A ring-shaped motor rotor has to be joined to the hollow input of a reducer inside a dry drive.

Datum: the end face of the reducer's input.

- Input: 34 mm across outside, bore 21 mm, six M3 threads 4.5 mm deep on a 27.5 mm circle.
- The reducer's fixed body begins 6 mm behind that face.
- Rotor: bore 40 mm, outside 49.8 mm, 14 mm long. It starts 0.5 mm behind the face and runs away from the reducer.
- A 10 mm rod passes through the middle and turns at another speed.
- Nothing may reach beyond the rotor's far end, where a circuit board lies.
- Torque 0.75 N m, up to 1,000 rpm; the rotor must run true in an air gap of 0.6 mm.
- 30 a year.

Running true matters more than strength here. The hub centres on the outside of the reducer's input with a bore of 34.04 mm, and carries the rotor on a diameter of 39.97. That leaves 0.03 mm for adhesive. Both are turned from one 6061 bar.

A shoulder 46 mm across sets the rotor's place and stays below its outside. It ends 2.5 mm short of the reducer's fixed body.

The screws need room within the rotor's length, so the hub is a cup. A 4 mm web lies on the input's face, and M3 x 8 screws leave 4 mm in the threads. Their heads lie inside the cup, whose wall is 3 mm. The cup ends level with the rotor.

The 21 mm bore matches the input's and leaves 5.5 mm round the rod.

The part in build123d (millimetres):

```python
"""Rotor hub. The input's end face lies at z = -31.5; the reducer is above it, and the rotor runs down to z = -45."""

from collections import namedtuple
from types import SimpleNamespace
from build123d import *

SHAFT_D = 20
DRIVE_D = 118
STATOR_SEAT = -33
HUB_SHOULDER_D, HUB_PILOT, HUB_FLOOR, WING_HUB_LENGTH = 46, 3.5, 4, 16.5
REDUCER_20 = SimpleNamespace(  # strain wave unit 20
    ratio=100, d=74, depth=25.5, flange_d=95, flange_thick=8, bolt_r=42, screw=3, hole=3.5, face=19, output_d=62, output_bolt_r=23, output_bolts=8, recess_d=31,
    shaft_d=26, bore=21, input=-31.5, input_d=34, input_bolt_r=13.75)
REDUCER_25 = SimpleNamespace(  # strain wave unit 25
    ratio=160, d=90, depth=27.5, flange_d=115, flange_thick=9, bolt_r=51, screw=4, hole=4.5, face=21, output_d=76, output_bolt_r=28.5, output_bolts=12, recess_d=40,
    shaft_d=35, bore=29, input=-33.5, input_d=42, input_bolt_r=17.75)
TAIL_UNIT = SimpleNamespace(
    reducer=REDUCER_20, drop=0, d=DRIVE_D, top_d=DRIVE_D, spigot_d=98, waist_r=44, bolt_r=54, thread=9, face=34, mount=(40, 16), steps=((12, 76), (20, 60)),
    shaft_d=SHAFT_D, flange_d=58, end=69, stop_slot=(24, 37.5), torque=(20, 30))  # the drive of this hub
WING_UNIT = SimpleNamespace(
    reducer=REDUCER_25, drop=4, d=138, top_d=119, spigot_d=118, waist_r=50, bolt_r=64, thread=8.5, face=36, mount=(50, 16), steps=((13.5, 92), (22, 70)),
    shaft_d=28, flange_d=68, end=59, stop_slot=(29, 42.5), torque=(67, 100))  # a larger drive, whose hub the same functions make
STACK = 10
ROTOR_BORE = 40
DOWN = (Align.CENTER, Align.CENTER, Align.MAX)
FLIP = Rot(180, 0, 0)


def circle_of(r, count, z=0, start=0):
    return [Rot(0, 0, start + k * 360 / count) * Pos(r, 0, z) for k in range(count)]


Holes = namedtuple("Holes", "kind places d depth head head_depth pitch rise", defaults=(0, 0, 0, 0))


def drilled(places, d, depth):
    return Holes("drill", places, d, depth)


def cut_holes(holes):
    for h in holes:
        with Locations(*h.places):
            Cylinder(h.d / 2, h.depth, align=DOWN, mode=Mode.SUBTRACT)
            if h.kind == "tap":
                Cylinder((h.d - h.pitch) / 2, h.depth + 2 * h.pitch, align=DOWN, mode=Mode.SUBTRACT)
            if h.kind == "counterbore":
                Cylinder(h.head / 2, h.head_depth, align=DOWN, mode=Mode.SUBTRACT)
            if h.kind == "sink":
                with Locations((0, 0, h.rise)):
                    Cone(h.d / 2 - 0.5, h.head / 2 + h.rise, (h.head - h.d) / 2 + h.rise + 0.5, align=DOWN, mode=Mode.SUBTRACT)


def outline(points):
    with BuildSketch() as sketch:
        with BuildLine():
            Polyline(*points, close=True)
        make_face()
    return sketch.sketch


def turn(points, mode=Mode.ADD):
    """Revolves a half section (radius, z) about z."""
    revolve(Plane.XZ * outline(points), Axis.Z, mode=mode)


def input_bolts(reducer, z):
    return [Pos(0, 0, z) * FLIP * p for p in circle_of(reducer.input_bolt_r, 6)]


def make_turned(section, holes=()):
    with BuildPart() as piece:
        turn(section)
        cut_holes(holes)
    return piece.part


def hub_screw_seat(unit):
    """In the larger drive, WING_UNIT, the screws lie too far out for a cup, and pass the whole hub."""
    return unit.reducer.input - (WING_HUB_LENGTH if unit is WING_UNIT else HUB_FLOOR)


def hub_outside(unit):
    r, shoulder = ROTOR_BORE / 2 - 0.015, STATOR_SEAT - unit.drop + 2
    end = min(shoulder - STACK - 4, hub_screw_seat(unit))
    return [(r - 0.3, end), (r, end + 0.5), (r, shoulder), (HUB_SHOULDER_D / 2, shoulder), (HUB_SHOULDER_D / 2, unit.reducer.input + HUB_PILOT)]


def hub_pilot(reducer):
    r, top = reducer.input_d / 2 + 0.02, reducer.input + HUB_PILOT
    return [(r + 0.4, top), (r, top - 0.4), (r, reducer.input), (reducer.bore / 2, reducer.input)]


def hub_cup(unit):
    seat, end, r = hub_screw_seat(unit), hub_outside(unit)[0][1], unit.reducer.input_d / 2
    return [(unit.reducer.bore / 2, seat)] + ([(r, seat), (r, end)] if seat > end else [])


def hub_holes(unit):
    return [drilled([p * FLIP for p in input_bolts(unit.reducer, unit.reducer.input)], 3.2, unit.reducer.input - hub_screw_seat(unit))]


unit = TAIL_UNIT

result = make_turned(hub_outside(unit) + hub_pilot(unit.reducer) + hub_cup(unit), hub_holes(unit))
```
